This part steers the rod of a spring balancer. The rod pulls a piston that compresses three coil springs inside a cast can. The piston itself doesn't touch the can's wall, so the rod's guide has to keep everything in line.

From the can's front face, measuring inward:
- a 66 mm bore, 96 mm long, then open space inside the springs, 126 mm across;
- four M8 threads on an 88 mm circle in the face;
- the piston comes no closer than about 420 mm.

The rod is 50 mm, ground and chromed, and moves 214 mm. The springs push with up to 61 kN, and their thrust may lie 5 mm off centre. Bought dry bushes, 50 x 55 x 40, and a wiper, 50 x 60 x 7, are to be used. Dust is about, and nobody will grease it. 150 a year.

An off-centre thrust of 61 kN x 5 mm tips the rod with 305 N m. Only the distance between the two bushes resists that, so the guide uses nearly all the depth there is: 400 mm inside the can. The bushes' middles are then 361 mm apart and each carries 305 / 0.361 = 0.85 kN, or 0.4 MPa on 50 x 40 mm.

Each end has a 55 mm seat for a bush. Between them the bore is 52 mm, so the rod never touches the guide's own steel. The wiper sits in the outer mouth and keeps dust off the bushes.

Outside, the first 93 mm is 65.92 mm across and locates in the can. The rest is 65 mm, so that it slides in freely. A 106 mm flange, 10 mm thick, takes four M8 screws, and the guide comes out from the front.

It is turned from heavy C45 tube, which saves boring 400 mm from solid, and blackened.

The model, in CadQuery:

```python
"""Guide bush. z = 0 is the can's front face, and the guide goes into the can toward -z.

CAN_FRONT, BUSH_SEAT and BUSH_FACE are measured from the can's own origin, 348 mm behind that face.
"""

import cadquery as cq

STOCK = 3  # cast on where a face is machined
SLIP = 0.08
CLEAR = {3: 3.4, 4: 4.5, 5: 5.5, 6: 6.6, 8: 9, 10: 11, 12: 13.5, 16: 17.5, 20: 22, 24: 26}

ROD_WIPER_D, ROD_WIPER_WIDTH = 60, 7
CAN_FRONT = 335
ROD_D = 50
BUSH_D = 66
BUSH_LENGTH = 400
BUSH_FLANGE = 10
BUSH_FLANGE_D = 106
LINER_D, LINER_LENGTH, BUSH_SEAT_LENGTH = 55, 40, 96  # a dry wrapped bush in each end of the guide, ISO 3547
EDGE = 0.5

BUSH_SEAT = CAN_FRONT - BUSH_SEAT_LENGTH + 16
BUSH_FACE = CAN_FRONT + 16 - STOCK
BUSH_BORE, WIPER_Z = ROD_D + 2, BUSH_FLANGE - ROD_WIPER_WIDTH
LINER_Z = -BUSH_LENGTH + 1, WIPER_Z - LINER_LENGTH - 1

# The (radius, z) lines of the outside and the bore, with their edges broken.
outside = [
    ((BUSH_D - 1) / 2 - EDGE, -BUSH_LENGTH),
    ((BUSH_D - 1) / 2, -BUSH_LENGTH + EDGE),
    ((BUSH_D - 1) / 2, BUSH_SEAT - BUSH_FACE),
    ((BUSH_D - SLIP) / 2, BUSH_SEAT - BUSH_FACE),
    ((BUSH_D - SLIP) / 2, 0),
    (BUSH_FLANGE_D / 2 - EDGE, 0),
    (BUSH_FLANGE_D / 2, EDGE),
    (BUSH_FLANGE_D / 2, BUSH_FLANGE - EDGE),
    (BUSH_FLANGE_D / 2 - EDGE, BUSH_FLANGE),
]
inside = [
    (LINER_D / 2 + EDGE, -BUSH_LENGTH),
    (LINER_D / 2, -BUSH_LENGTH + EDGE),
    (LINER_D / 2, LINER_Z[0] + LINER_LENGTH),
    (BUSH_BORE / 2 + EDGE, LINER_Z[0] + LINER_LENGTH),
    (BUSH_BORE / 2, LINER_Z[0] + LINER_LENGTH + EDGE),
    (BUSH_BORE / 2, LINER_Z[1] - EDGE),
    (BUSH_BORE / 2 + EDGE, LINER_Z[1]),
    (LINER_D / 2, LINER_Z[1]),
    (LINER_D / 2, WIPER_Z - EDGE),
    (LINER_D / 2 + EDGE, WIPER_Z),
    (ROD_WIPER_D / 2, WIPER_Z),
    (ROD_WIPER_D / 2, BUSH_FLANGE - EDGE),
    (ROD_WIPER_D / 2 + EDGE, BUSH_FLANGE),
]

bush = cq.Workplane("XZ").polyline(outside + inside[::-1]).close().revolve(360, (0, 0, 0), (0, 1, 0))

# screws
result = (
    bush.copyWorkplane(cq.Workplane("XY", origin=(0, 0, BUSH_FLANGE)))
    .polarArray(88 / 2, 45, 360, 4)
    .hole(CLEAR[8], BUSH_FLANGE + 1)
)
```
